- Houses the infrared receiver of a contest robot, high on a mast, under stage lights.
- Mast: a vertical 15 mm square tube. Two 2.9 mm tapping screws come through it from behind, 28 mm apart.
- The open front faces forward and 10° upward. A separate 60 × 80 mm cover closes it with four tapping screws, 50 × 70 mm apart.
- Receiver board: 40 × 44 mm, held by two screws 26 mm apart across and 34 mm in height. It needs 10 mm in front, and about 25 mm behind for plugs and leads.
- Four more sensors fit 8 mm holes: one looks to each side, and two look backward past the mast. They go in from outside, each with a lead and a three-way XH plug about 10 mm wide.
- One lead enters from below. Its plug is 9.1 mm across the corners.
- Loads are only its own weight and knocks.
- A single case is needed.

Only one is needed, and it combines a box, a slanted foot and holes in four walls. Printing it in PA12 powder makes all of that in one piece, without a mould or supports.

The box is 60 × 80 × 42 mm with 2 mm walls, and open at the front. A 15 mm wide wedge on its back meets the mast and sets the 10° tilt, so no bracket is needed. It is thick enough for two screw holes 12 mm deep.

Two round posts hold the board 30 mm from the outer back face. That leaves 28 mm behind it for plugs and about 10 mm in front. Four corner pillars, 8 mm square, take the cover's screws. All screw holes are 2.3 mm, so that tapping screws cut their own thread.

The sensors' 8 mm holes lie in both sides and, clear of the mast, in the back. Their plugs are about 2 mm too wide for these holes: before a sensor goes in, its contacts must be drawn out of the plug's housing, and inside the case they are snapped back in the same order. The lead's hole underneath is 12 mm, so the plug passes already fitted.

The model, in CadQuery:

```python
"""Receiver case. Open toward +z, with its top toward +y; the wedge on its back lies on the mast.
MAST_X, MAST_Y, CASE_TOP and CASE_SCREW_Z are measured on the robot: x across, y backward, z up from the floor."""

import cadquery as cq

SIDES = (-1, 1)
BAR = 15
HALF = BAR / 2
MAST_X = 177.5
MAST_Y = 100
CASE_W, CASE_H, CASE_DEEP, CASE_WALL, CASE_TILT, CASE_TOP = 60, 80, 42, 2, 10, (76, 980)
CASE_SCREW_Z, CASE_BOSS, PILOT_HOLE = (938, 966), 5, 2.3
WINDOW_AT = -12
RECEIVER_HOLES = [(-13, 17), (13, -17)]
RECEIVER_Z = 30
EYE_HOLE = 8
SIDE_EYE = (4, 12)
BACK_EYE = (20, -24)


def corners_of(length, width, about=(0, 0)):
    return [(about[0] + a * length / 2, about[1] + b * width / 2) for a in SIDES for b in SIDES]


CASE_SCREWS = corners_of(CASE_W - 2 * CASE_BOSS, CASE_H - 2 * CASE_BOSS)
CASE_PLACE = (
    cq.Location((-MAST_X, *CASE_TOP))
    * cq.Location((0, 0, 0), (1, 0, 0), 90 - CASE_TILT)
    * cq.Location((0, -CASE_H / 2, 0))
)


def blind_holes(body, plane, origin, points, d, depth):
    return body.copyWorkplane(cq.Workplane(plane, origin=origin)).pushPoints(points).hole(d, depth)


mast = CASE_PLACE.inverse * cq.Location((-MAST_X, MAST_Y - HALF, 0))

wedge = (
    cq.Workplane("XZ", origin=(0, 0, sum(CASE_SCREW_Z) / 2))
    .rect(BAR, CASE_SCREW_Z[1] - CASE_SCREW_Z[0] + 12)
    .extrude(28)
)
mast_screws = (
    cq.Workplane("XZ")
    .pushPoints([(0, z) for z in CASE_SCREW_Z])
    .circle(PILOT_HOLE / 2)
    .extrude(12)
)

bosses = (
    cq.Workplane("XY", origin=(0, 0, CASE_WALL))
    .pushPoints(CASE_SCREWS)
    .rect(8, 8)
    .extrude(CASE_DEEP)
    .edges("|Z")
    .fillet(2)
)
cavity = (
    cq.Workplane("XY", origin=(0, 0, CASE_WALL))
    .rect(CASE_W - 2 * CASE_WALL, CASE_H - 2 * CASE_WALL)
    .extrude(CASE_DEEP)
    .edges("|Z")
    .fillet(CASE_BOSS - CASE_WALL)
    .cut(bosses)
)

receiver_points = [(x, WINDOW_AT + y) for x, y in RECEIVER_HOLES]
posts = (
    cq.Workplane("XY", origin=(0, 0, CASE_WALL))
    .pushPoints(receiver_points)
    .circle(3.5)
    .extrude(RECEIVER_Z - CASE_WALL)
)

case = (
    cq.Workplane("XY")
    .rect(CASE_W, CASE_H)
    .extrude(CASE_DEEP)
    .edges("|Z")
    .fillet(CASE_BOSS)
    .union(cq.Workplane(obj=wedge.val().moved(mast)))
    .cut(cavity)
    .union(posts)
)
case = blind_holes(case, "XY", (0, 0, CASE_DEEP), CASE_SCREWS, PILOT_HOLE, 10)
case = blind_holes(case, "XY", (0, 0, RECEIVER_Z), receiver_points, PILOT_HOLE, 10)
case = case.cut(cq.Workplane(obj=mast_screws.val().moved(mast)))
case = blind_holes(case, "XZ", (0, -CASE_H / 2, 0), [(0, 10)], 12, CASE_WALL)  # for the lead and its plug
for s in SIDES:
    side_eye = (
        cq.Workplane("YZ", origin=(s * CASE_W / 2, 0, 0))
        .pushPoints([SIDE_EYE])
        .circle(EYE_HOLE / 2)
        .extrude(-s * CASE_WALL)
    )
    case = case.cut(side_eye)
back_eyes = (
    cq.Workplane("XY")
    .pushPoints([(s * BACK_EYE[0], BACK_EYE[1]) for s in SIDES])
    .circle(EYE_HOLE / 2)
    .extrude(CASE_WALL)
)

result = case.cut(back_eyes)
```
